- Carries a small depth camera above the turning part of a robot arm.
- Stands on a level steel shelf 8 mm thick, which has one 9 mm hole under the post's centre and is open from below.
- A small corner bracket steadies it on one side, with an M6 screw 24 mm above the shelf.
- The camera's plate is 136 mm high and goes on the opposite side, with two M6 screws 64 mm apart, one above the other. Its middle starts 187 mm above the shelf, and must be adjustable upward by 50 mm when the view is set up.
- Camera and plate weigh under 1 kg; the turret turns at up to 180 degrees a second.
- 50 a year.

The adjustable height decides this one: a slotted profile lets the camera's plate slide and needs no holes of its own. I use 40 x 40 aluminium profile with 8 mm slots, which take M6 slot nuts for both the plate and the corner bracket.

Raised by 50 mm, the plate's top is at 187 + 50 + 68 = 305 mm. A length of 330 mm keeps it wholly on the post.

The profile's 6.8 mm core is already the right size for an M8 thread, so the foot is simply tapped 20 mm deep. An M8 x 20 screw from below reaches 12 mm into it. One central screw alone would let the post turn; the bracket prevents that.

Sawing, tapping and painting are the only operations.

The part in build123d (millimetres):

```python
"""Camera post."""

import math
from build123d import *

def outline(points, plane=Plane.XY):
    """A flat face through points (u, v), or (u, v, radius) where the corner is rounded."""
    face = Face(Wire.make_polygon([(p[0], p[1], 0) for p in points]))
    for p in points:
        if len(p) > 2 and p[2]:
            face = face.fillet_2d(p[2], [min(face.vertices(), key=lambda c: math.hypot(c.X - p[0], c.Y - p[1]))])
    return plane * (face if face.normal_at().Z > 0 else -face)


POST_L = 330
PROFILE = 40


def profile_outline():
    """40 x 40 profile with four 8 mm slots."""
    h = PROFILE / 2
    side = [(h, -h + 1.5), (h, -4.1), (h - 4, -4.1), (h - 4, -9), (h - 7, -9), (h - 12, -4.5), (h - 12, 4.5), (h - 7, 9), (h - 4, 9), (h - 4, 4.1), (h, 4.1), (h, h - 1.5)]
    return [(i * x - j * y, j * x + i * y) for i, j in ((1, 0), (0, 1), (-1, 0), (0, -1)) for x, y in side]


PROFILE_BORE, PROFILE_TAP = 6.8, 20
length = POST_L
tap = True

with BuildPart() as bar:
    extrude(outline(profile_outline()), length)
    Cylinder(PROFILE_BORE / 2, 2 * length, mode=Mode.SUBTRACT)
    if tap:
        Cylinder(4, 2 * PROFILE_TAP, mode=Mode.SUBTRACT)

result = bar.part
```
